Each side of a patient tabletop has two upright steel plates, 28 mm apart and 2,120 mm long: an inner spar that carries a guide rail on its lower edge, and a deeper outer girder. Join them so that they bend as one. Two per table, 120 a year.

Heights are from the rail's seat on the spar. Both plates are 25 mm thick; the spar starts at 0 and the girder reaches below it. The seat is milled after welding. Guide blocks pass under the gap, with their tops 5.5 mm below the seat. Screw heads stand in the gap from 25 mm upward.

The front guide block pushes up to 6 kN into the spar over its 84 mm length. About three quarters of that has to cross to the girder.

I fill the gap with one flat bar, 28 mm wide and 12 mm thick, sawn to the plates' 2,120 mm and welded to both. A bar over the full length passes load wherever the guide blocks happen to stand.

It lies from 2 to 14 mm above the rail's seat. Those 2 mm keep it out of the way when the seat is milled, and the guide blocks pass 7.5 mm beneath. Above it, 11 mm remain to the screw heads.

At the front block about 4.5 kN crosses the 28 mm gap. Taken over only the block's 84 mm, that bends the bar with 63 Nm, and 63,000 / 2,016 mm³ = 31 MPa. S235 is ample. The bar has no holes, and its only cuts are at its ends.

The part in OpenSCAD (millimetres):

```openscad
// Spar strip, drawn in its place in the table: the rail's seat on the spar lies at Z = 914.

$fn = 96;

spar_x = 222;
spar_t = 25;
spar_y = [-885, 1235];
girder_x = [275, 300];
spar_strip_z = [916, 928];

module block(xs, ys, zs) {
    translate([xs[0], ys[0], zs[0]])
        cube([xs[1] - xs[0], ys[1] - ys[0], zs[1] - zs[0]]);
}

module spar_strip() {
    block([spar_x + spar_t, girder_x[0]], spar_y, spar_strip_z);
}

spar_strip();
```
